- Job: bring one oil line through the wall of a rock breaker's fixed base. Pressure, return and drain each use one.
- The wall is a structural steel drum of 400 mm outside radius, 15.9 mm thick.
- The site hose screws in from outside and the hose to the rotary union from inside, both with G3/4 male ends that seal on the end face.
- Neighbouring sockets are 15° apart at the closest, which is 105 mm round the drum. A spanner must go on each hose.
- Pressure: 180 bar working, 210 bar at relief.
- Outdoors, with stone dust and washing down.
- 120 a year.

Two hoses meet here from opposite sides, so the simplest body is a round bar with one G3/4 thread right through it. I turn it from S355, which welds to the drum without special care.

At 45 mm long it stands about 15 mm proud of the wall outside and 14 mm inside. That leaves room for a weld round it and keeps both sealing faces clear of the bead. The diameter of 44.45 mm leaves a flat face of 42 mm inside the 1 mm chamfer for the hose's seal.

The wall outside the thread is 9 mm. At 210 bar the bore sees about 44 MPa, so pressure doesn't govern; the sealing face does. The same piece serves all three lines, although the drain hardly needs it.

CAD program (build123d, mm):

```python
"""Supply socket."""

from build123d import *

SOCKET_D = 44.45
SOCKET_L = 45
G34 = (26.441, 1.814, 24.5)
PITCH = {6: 1, 8: 1.25, 10: 1.5, 12: 1.75, 16: 2, 20: 2.5, 24: 3}
DOWN = (0, 0, -1)


def half_section(outer, inner=()):
    """Half of a turned piece, from its outside and its bore as (diameter, z), each with z rising."""
    inner = list(inner) or [(0, outer[0][1]), (0, outer[-1][1])]
    return Face(Wire.make_polygon([(d / 2, 0, z) for d, z in [*outer, *inner[::-1]]]))


def chamfered(d, z0, z1, c, between=()):
    """A diameter with both ends broken; a negative c opens a bore."""
    return [(d - 2 * c, z0), (d, z0 + abs(c)), *between, (d, z1 - abs(c)), (d - 2 * c, z1)]


def hole(at, along, d, depth, **more):
    return dict(at=tuple(at), along=tuple(along), d=d, depth=depth, **more)


def tapped(at, along, m, depth, pitch=None, core=None, drilled=None):
    step = pitch or PITCH[m]
    return hole(at, along, core or round(m - step, 1), drilled or depth + 3 * step, tap=m, tap_depth=depth, **({"pitch": pitch} if pitch else {}))


def drill(table):
    """Cuts a table of holes, with their threads and drill points, into the piece being built."""
    tools = []
    for h in table:
        d, depth = h["d"], h["depth"]
        wide, reach = h.get("tap") or h.get("ream"), h.get("tap_depth", depth - 0.1)
        mouth = [(wide, 0), (wide, reach), (d, reach)] if wide else [(d, 0)]
        if "countersink" in h:
            mouth[:1] = [(h["countersink"], 0), (mouth[0][0], (h["countersink"] - mouth[0][0]) / 2)]
        shape = half_section([*mouth, (d, depth)], [(0, 0), (0, depth + 0.3 * d)])
        tools.append(Plane(h["at"], z_dir=h["along"]) * Solid.revolve(shape, 360, Axis.Z))
    add(tools, mode=Mode.SUBTRACT)


SOCKET_PROFILE = chamfered(SOCKET_D, 0, SOCKET_L, 1), []
SOCKET_HOLES = [tapped((0, 0, SOCKET_L), DOWN, G34[0], SOCKET_L + 4, *G34[1:])]

with BuildPart() as socket:
    revolve(half_section(*SOCKET_PROFILE), Axis.Z)
    drill(SOCKET_HOLES)

result = socket.part
```
